- Drives an overhung worm. Datum: the worm's free end, 0, along the axis.
- Worm: bore 12, from 0 to 52, with a 3 mm cross pin at 36.
- Needle bearing: inner ring 12 × 16 × 14, from 52; its centre of support is at 59.
- Thrust pair: bore 10, from 103.5 to 119.5, clamped by an M10 × 0.75 nut 5 mm thick.
- Coupling: bore 8, from 129.5 to 139.
- A fixed post, 15 mm thick, crosses at 76.5, its axis 12.8 mm from the shaft's. The housing's bore is 21 mm.
- Worst case, a jam: 5.7 N m of torque. The mesh, at 23.5 and 12.7 mm off the axis, then gives, at a low friction of 0.1, about 2.4 kN of thrust, 0.87 kN away from the wheel and 0.45 kN sideways.
- Greased, in air. 60 a year.

The post decides this shaft. Its surface comes within 5.3 mm of the axis, so the 14 mm body is waisted to 10 mm there, with a hollow of 8 mm radius that follows the post and clears it by 0.3 mm.

The waist is also the weakest section outside the worm. In a jam the mesh bends the shaft with about 63 N m at the needle bearing, which falls to 42 N m at the waist. Over 98 mm³ that is 430 MPa, and about 460 with the thrust. 17-4PH yields at 725 MPa, so the shaft survives a stalled motor.

Diameters step down from the body to both ends, and its shoulders locate needle ring and thrust pair. The worm's seat is 0.02 mm under the needle ring's, so that the ring slides over it. A relief groove ends the nut's thread.

The shaft is turned from each end, cross-drilled for the pin, and its seats are ground between centres to run true.

CAD program (CadQuery, mm):

```python
"""Worm shaft. Seats of worm and needle bearing, waist, journal of the bearing pair, lock nut thread and coupling end."""

import cadquery as cq

EDGE = 0.5  # chamfer of edges and lead-ins
SEAT_PLAY = 0.02  # play in the worm's bore, taken off the shaft
WORM_BORE = 12
WORM_X = -23.5
WORM_L = 52
WORM_PIN_AT = 36
WORM_PIN_D = 3
PIVOT_X = 53
BLOCK_RIGHT = 94
NEEDLE_RACE_W = 14
PAIR_BORE = 10
PAIR_W = 8
PAIR_PROUD = 2
NUT_X = BLOCK_RIGHT + PAIR_PROUD
PAIR_X = NUT_X - PAIR_W
SHAFT_THREAD_L = 7
SHAFT_RELIEF_D, SHAFT_RELIEF_W = 8.8, 1.5
SHAFT_END_D, SHAFT_END_X = 8, 115.5
SHAFT_D, SHAFT_WAIST_D, SHAFT_WAIST_R = 14, 10, 8  # the waist passes the pivot post

waisted = True

seat, race, body, journal, relief, tail = (d / 2 for d in (WORM_BORE - SEAT_PLAY, WORM_BORE, SHAFT_D, PAIR_BORE, SHAFT_RELIEF_D, SHAFT_END_D))
shoulder, nut, end = (x - WORM_X for x in (PAIR_X - PAIR_W, NUT_X, SHAFT_END_X))
collar, neck, thread = WORM_L + NEEDLE_RACE_W, nut - SHAFT_RELIEF_W / 2, nut + SHAFT_THREAD_L

shaft = (
    cq.Workplane("XZ")
    .polyline([(0, 0), (seat - EDGE, 0), (seat, EDGE), (seat, WORM_L), (race, WORM_L), (race, collar), (body, collar),
               (body, shoulder), (journal, shoulder), (journal, neck), (relief, neck), (relief, neck + SHAFT_RELIEF_W),
               (journal, neck + SHAFT_RELIEF_W), (journal, thread - EDGE), (journal - EDGE, thread),
               (tail, thread), (tail, end - EDGE), (tail - EDGE, end), (0, end)])
    .close()
    .revolve(360, (0, 0, 0), (0, 1, 0))
)
if waisted:
    waist = (
        cq.Workplane("XZ")
        .moveTo(SHAFT_WAIST_D / 2 + SHAFT_WAIST_R, PIVOT_X - WORM_X)
        .circle(SHAFT_WAIST_R)
        .revolve(360, (0, 0, 0), (0, 1, 0))
    )
    shaft = shaft.cut(waist)

pin_hole = (
    cq.Workplane("YZ", origin=(0, 0, WORM_PIN_AT))
    .circle(WORM_PIN_D / 2)
    .extrude(SHAFT_D, both=True)
)
result = shaft.cut(pin_hole)
```
